Seal the joint between a belt cover and the flat side of a robot's forearm. Seen from the wrist's bend axis, with x toward the elbow, the cover's rim is a band round two circles: radius 41.5 mm at the axis and 34 mm at x = 133. The rim is only 3.2 mm wide, but four round bosses of about 12 mm reach the same face, with M4 screws at x = 44, 28 mm above and below the centre line, and x = 92, 26 mm above and below. Between them runs a belt, within 13 mm of the centre line. A recess in the forearm's face, 44 mm wide with corners of 16 mm radius, ends at x = 161.5. Dust and spatter lie outside, and there may be traces of grease inside; 1,500 are needed yearly.

The rubber must lie wherever the cover touches and nowhere near the belt. Its outer edge is the cover's outline, and its land is 3.2 mm, as wide as the rim. At the far end the land's inner edge lies at 133 + 34 − 3.2 = 163.8 mm, so it clears the recess there by 2.3 mm on the centre line, and by 0.9 mm at the recess's rounded corners.

A plain ring would leave the four bosses unsupported, and tightening the screws would pull them down by the thickness of the rubber. So a tab, 12 mm wide, reaches in under each boss, with a 4.5 mm hole for its screw. The tabs end 20 to 22 mm from the centre line, at least 7 mm from the belt, and they also hold the narrow ring in shape while it is fitted.

The sheet is 1 mm NBR, which bears grease. Tabs, holes and ring come off one steel-rule die.

The model, in FreeCAD:

```python
"""J6 cover gasket. The origin is on the bend axis; x points away from the elbow here, so the brief's x has its sign changed."""

import math

import FreeCAD as App
import Part
from FreeCAD import Vector

FORE = 716  # elbow to bend axis, along the roll axis
GASKET = 1
CLEAR = {3: 3.4, 4: 4.5, 5: 5.5, 6: 6.6, 8: 9, 10: 11}


def polar(r, angle, about=(0, 0)):
    return Vector(about[0] + r * math.cos(math.radians(angle)), about[1] + r * math.sin(math.radians(angle)), 0)


def oblong(u0, u1, v0, v1, r, thickness):
    """A flat block with rounded corners."""
    block = Part.makeBox(u1 - u0, v1 - v0, thickness, Vector(u0, v0, 0))
    return block.makeFillet(r, [e for e in block.Edges if e.BoundBox.ZLength > thickness / 2])


def wrap(circles, grow=0.0):
    """The face inside a band laid anticlockwise round circles (u, v, radius)."""
    circles = [(u, v, r + grow) for u, v, r in circles]
    pairs = list(zip(circles, circles[1:] + circles[:1]))
    leave = [math.degrees(math.atan2(b[1] - a[1], b[0] - a[0]) - math.acos((a[2] - b[2]) / math.dist(a[:2], b[:2])))
             for a, b in pairs]
    edges = []
    for k, (a, b) in enumerate(pairs):
        sweep = (leave[k] - leave[k - 1]) % 360
        edges.append(Part.Arc(*(polar(a[2], leave[k - 1] + sweep * t, a) for t in (0, 0.5, 1))).toShape())
        edges.append(Part.LineSegment(polar(a[2], leave[k], a), polar(b[2], leave[k], b)).toShape())
    return Part.Face(Part.Wire(edges))


FORK_R = 42.5
J6_MOTOR_X = FORE - 129
BELT_COVER_TAIL = 34
BELT_COVER_WALL = 3.2
TAIL_BACK = 4  # a cover's tail is centred this far behind its motor, so that the gasket's land runs unbroken round the motor plate
BELT_COVER_POINTS = [(-92, -26), (-44, -28), (-44, 28), (-92, 26)]


def cover_outline(motor):
    return [(0, 0, FORK_R - 1), (motor - FORE - TAIL_BACK, 0, BELT_COVER_TAIL)]


def sheet_piece(rim, thickness, points, screw, window):
    """A flat piece with its screw holes."""
    piece = rim.extrude(Vector(0, 0, thickness)).cut(window)
    holes = [Part.makeCylinder(CLEAR[screw] / 2, thickness + 2, Vector(u, v, -1)) for u, v in points]
    return piece.cut(holes)


motor = J6_MOTOR_X

tabs = [oblong(u - 6, u + 6, *sorted((v - math.copysign(6, v), 2 * v)), 4, GASKET) for u, v in BELT_COVER_POINTS]
window = wrap(cover_outline(motor), -BELT_COVER_WALL).extrude(Vector(0, 0, GASKET)).cut(tabs)

result = sheet_piece(wrap(cover_outline(motor)), GASKET, BELT_COVER_POINTS, 4, window)
Part.show(result)
```
